Three needle valves in a paint spray head each need a renewable seat, 300 a year in all, that shuts off paint at 8 bar and withstands cleaning solvent. Measured from the floor of its bore, where a 2 mm passage continues below, the seat has around it a 4.5 mm bore for 0.8 mm, where the tap's lead cuts no full thread, then an M5 x 0.5 thread, and may rise to 6.5 mm before it blocks the inlet; it must go in and out through the 5.2 mm chamber above. A 3 mm stainless needle with a 118° cone closes on it with 34 N, the cone being 2 mm across at 4.5 mm above the floor.

The seat should give before the steel needle does, so it is acetal: soft enough to take the needle's shape, and cheap to renew. It is turned and threaded from rod.

A 118° cone matches the needle and opens from 2 to 3.5 mm, wider than the 3 mm stem. The bore is a broached hexagon, 2 mm across flats. It passes the fluid and takes a key, so the seat needs no head and fits through the chamber.

The hexagon's corners reach 2.31 mm, so sealing happens between there and 3 mm. That ring has 2.9 mm² of projected area, and the cone between the hexagon's corners adds 0.7 mm², so 34 N presses them with about 9.4 MPa. Paint at 0.8 MPa on the whole stem takes off less than 6 N.

The seat is 4.95 mm long and bottoms on the bore's floor, which fixes the cone's height. A plain 4.4 mm nose, 1 mm long, starts it straight and passes the unfinished thread above the floor.

CAD program (CadQuery, mm):

```python
"""Valve seat. The wear part: a 2 mm hexagon key screws it down on the bore's floor, and takes it out again.
z = 0 is where the cone is 2 mm across; the bore's floor is at z = -4.5."""

import math
import cadquery as cq

PLAY = 0.1  # pilots and spigots, off the shaft
SMALL_EDGE = 0.3
SEAT_D = 2
SEAT_MOUTH = 3.5
SEAT_POINT = 118
SEAT_L = 4.5
SEAT_NOSE = 1
SEAT_THREAD = 5
SEAT_PITCH = 0.5


def point_length(d, angle):
    return d / 2 / math.tan(math.radians(angle / 2))


SEAT_TOP = point_length(SEAT_MOUTH - SEAT_D, SEAT_POINT)

nose = SEAT_THREAD - SEAT_PITCH - PLAY
seat = (
    cq.Workplane("XZ")
    .polyline([
        (0, -SEAT_L),
        (nose / 2, -SEAT_L),
        (nose / 2, SEAT_NOSE - SEAT_L),
        (SEAT_THREAD / 2, SEAT_NOSE + SMALL_EDGE - SEAT_L),
        (SEAT_THREAD / 2, SEAT_TOP),
        (SEAT_MOUTH / 2, SEAT_TOP),
        (0, -point_length(SEAT_D, SEAT_POINT)),
    ])
    .close()
    .revolve(360, (0, 0), (0, 1))
)
key = cq.Workplane("XY").polygon(6, SEAT_D / math.cos(math.radians(30))).extrude(SEAT_L, both=True)

result = seat.cut(key)
```
